The output shaft of a low-cost hobby servo needs an upper bearing in the roof of its case.

- Shaft: acetal, Ø5.91 mm, swinging up to 95° each way. Running play should end near 0.05 mm.
- Seat: a round recess in the ABS roof, Ø8.92 mm and 2 mm deep, open downward. The bearing must hold there by itself during assembly.
- Below the seat a shoulder of the shaft, about Ø7.3 mm, stands 0.1 mm away.
- Side load at stall on a 20 mm horn: 40 N from horn and gear teeth together.
- 200,000 a year, greased or dry.

Slow swinging under a light load needs no rolling bearing. A plain ring in nylon PA6 runs well on an acetal shaft and is cheap to mould.

The ring is Ø9 mm outside, so the seat grips it by 0.08 mm. That squeeze also closes the bore, which is therefore moulded at 6.0 mm: 0.09 mm of play when free, about 0.05 mm once pressed in.

It is 2 mm high and fills the seat. Less the 0.2 mm lead-in of the bore, the load gives 40 / (5.91 × 1.8) = 3.8 MPa, which is low for nylon.

The upper outer edge has a 0.3 mm chamfer to enter the seat, and the bore's lead-in faces down, where the shaft comes from. No flange or clip is needed, because the shaft's shoulder stands under the ring and keeps it from working out.

The model, in build123d:

```python
"""Bushing. Upper bearing of the output"""

import math
from build123d import *

LEAD_IN = 0.3
PIN_CHAMFER = 0.2
BUSH_D = 9
BUSH_H = 2
BUSH_BORE = 6
UP = (Align.CENTER, Align.CENTER, Align.MIN)


def bore(diameter, z0, z1, mouths, lead=LEAD_IN, draft=0):
    """A cutter for a round hole from z0 to z1, with a lead-in at each height in mouths. With draft it narrows upward; diameter holds halfway."""
    lean = (z1 - z0) / 2 * math.tan(math.radians(draft))
    r0, r1 = diameter / 2 + lean, diameter / 2 - lean
    low = [(r0 + lead, z0), (r0, z0 + lead)] if z0 in mouths else [(r0, z0)]
    high = [(r1, z1 - lead), (r1 + lead, z1)] if z1 in mouths else [(r1, z1)]
    with BuildPart() as cutter:
        with BuildSketch(Plane.XZ):
            Polygon((0, z0), *low, *high, (0, z1), align=None)
        revolve(axis=Axis.Z)
    return cutter.part


with BuildPart() as bush:
    Cylinder(BUSH_D / 2, BUSH_H, align=UP)
    chamfer(bush.edges().group_by(Axis.Z)[-1], LEAD_IN)
    add(bore(BUSH_BORE, 0, BUSH_H, [0], PIN_CHAMFER), mode=Mode.SUBTRACT)

result = bush.part
```
